Twelve times a year we mount a 4.6 kg wire feeder behind the elbow of a welding robot, and this part carries it. The elbow offers a flat pad, 59 mm long and 168 mm wide, with four M6 threads 14 and 42 mm in from its rear edge, 35 mm right and 75 mm left of the arm's middle plane, and a 22 mm cable bore 18 mm in and 39 mm to the left that must be covered. The feeder's sole is 170 × 140 mm with four M6 screws on 150 × 120 mm, centred 125 mm behind the pad's edge and 20 mm to the left, and the arm's movements may load it with five times its weight.

The feeder hangs out behind the pad, so the plate is a short cantilever. At five times its weight it pulls with 226 N, 125 mm from the pad's edge: 28 Nm. A plate 150 mm wide and 8 mm thick then sees little more than 20 MPa, even through the first pair of screws, far below what 6061-T6 stands. Steel of that thickness would add about 1.7 kg to the elbow for nothing.

Eight millimetres also gives the feeder's M6 screws enough thread in the plate itself, so the feeder comes off from above without nuts.

The outline is 280 × 150 mm with 12 mm corners: 5 mm wider than the feeder's sole on each side and reaching 55 mm onto the pad. It has no opening over the cable bore, which it therefore closes. It is laser-cut, then drilled 6.6 mm for the pad and tapped M6 for the feeder.

The part in CadQuery (millimetres):

```python
"""Feeder plate."""

import cadquery as cq


def grid(xs, ys):
    return [(x, y) for x in xs for y in ys]


def pair(half, middle=0):
    return middle - half, middle + half


CLEAR = {3: 3.4, 4: 4.5, 5: 5.5, 6: 6.6, 8: 9, 10: 11, 12: 13.5, 16: 17.5}
FEEDER_PLATE, FEEDER_PLATE_BOLTS = (-225, 55, -55, 95, 8), grid((14, 42), (-35, 75))
FEEDER_AT = (-125, 20)
FEEDER_BOLTS = grid(pair(75), pair(60))

x0, x1, y0, y1, thickness = FEEDER_PLATE

result = (
    cq.Workplane("XY")
    .box(x1 - x0, y1 - y0, thickness, centered=False)
    .translate((x0, y0, 0))
    .edges("|Z")
    .fillet(12)
    .faces(">Z")
    .workplane(origin=(0, 0, 0))
    .pushPoints(FEEDER_PLATE_BOLTS)
    .hole(CLEAR[6])
    .center(*FEEDER_AT)
    .pushPoints(FEEDER_BOLTS)
    .hole(6)
)
```
